- Outer skin for one side of a clean-room console, taken off for service; no screw may show from the side.
- Datum: heights from the floor, y back from the frame's front, x outward from mid-width.
- The frame's outer face, flat, is at x 298.5 and runs from y 0 to 750. Corner posts fill its first and last 40 mm.
- The plinth's top is at 170. The cabinet may be 1850 high and 600 wide.
- The roof sheet's upper face is at 1848.5 and its side edge at x 297. M4 screws go down through it at x 286, y 60, 375 and 690.
- Two upright stiffeners, three hooks and an M5 earth stud, for the lead that bonds the panel to the frame, are joined to the skin's inner face, and a fourth hook to a stiffener; the hooks drop over frame rails.
- Wiped with alcohol and water.
- 120 a year, left and right.

**Form.** A flat sheet with one bend is enough: 1679 high, 750 deep, with a 22 mm flange turned in at the top. The flange laps 19 mm over the roof and has three 4.5 mm holes for the M4 screws, which are thus seen only from above. Hooks hold the rest.

**Plain upright edges.** The skin lies directly on the posts, so a flange turned in at its front or back would run into them. The stiffeners keep the long edges straight instead.

**Lower edge.** It ends at 171, 1 mm above the plinth, so that the panel does not stand on it.

**Material.** DC01, 1.5 mm thick, is laser cut, brushed at the edges and folded. It is powder coated after hooks, stiffeners and earth stud are on, which gives a smooth face to wipe. The stud's thread and base are masked, so that the earth lead meets bare metal. The sheet weighs 1.5 × 1701 × 750 × 7.85 × 10⁻⁶ = 15 kg.

The holes are symmetrical about the middle of the depth, so the same sheet serves on both sides.

CAD program (OpenSCAD, mm):

```openscad
// Side panel, drawn as the left one. x = 0 is its outer face and x runs inward;
// y = 0 is the middle of the depth, z = 0 the lower edge, 171 above the floor.

$fn = 96;

WIDTH = 600;
DEPTH = 750;
HEIGHT = 1850;
HALF = WIDTH / 2;
MIDDLE = DEPTH / 2;
SKIN = 1.5;  // covers
PLINTH_TOP = 170;
TUBE_W = 25;
FRAME_OUT = HALF - SKIN;
POST_X = FRAME_OUT - TUBE_W / 2;
SIDE_LOW = PLINTH_TOP + 1;
SIDE_FLANGE = 22;
ROOF_SCREW_LENGTH = 12;
ROOF_SCREW_CLEARANCE = 4.5;  // for M4
ROOF_SCREW_PITCH = 315;

high = HEIGHT - SIDE_LOW;
eps = 0.01;

// Rectangle between two corners, its top left corner rounded.
module rounded(left, bottom, right, top, r) {
    hull() {
        translate([left + r, top - r]) circle(r);
        translate([left, bottom]) square([right - left, r]);
        translate([right - r, bottom]) square([r, top - bottom]);
    }
}

// Section of the folded sheet; the inside radius is the sheet's thickness.
module fold(width, height, t) {
    difference() {
        rounded(0, 0, width, height, 2 * t);
        rounded(t, -1, width + 1, height - t, t);
    }
}

module roof_screw_holes() {
    for (k = [-1, 0, 1])
        translate([HALF - POST_X, k * ROOF_SCREW_PITCH, high - ROOF_SCREW_LENGTH])
            cylinder(d = ROOF_SCREW_CLEARANCE, h = ROOF_SCREW_LENGTH + eps);
}

module panel() {
    difference() {
        rotate([90, 0, 0])
            linear_extrude(height = 2 * MIDDLE, center = true)
                fold(SIDE_FLANGE, high, SKIN);
        roof_screw_holes();
    }
}

panel();
```
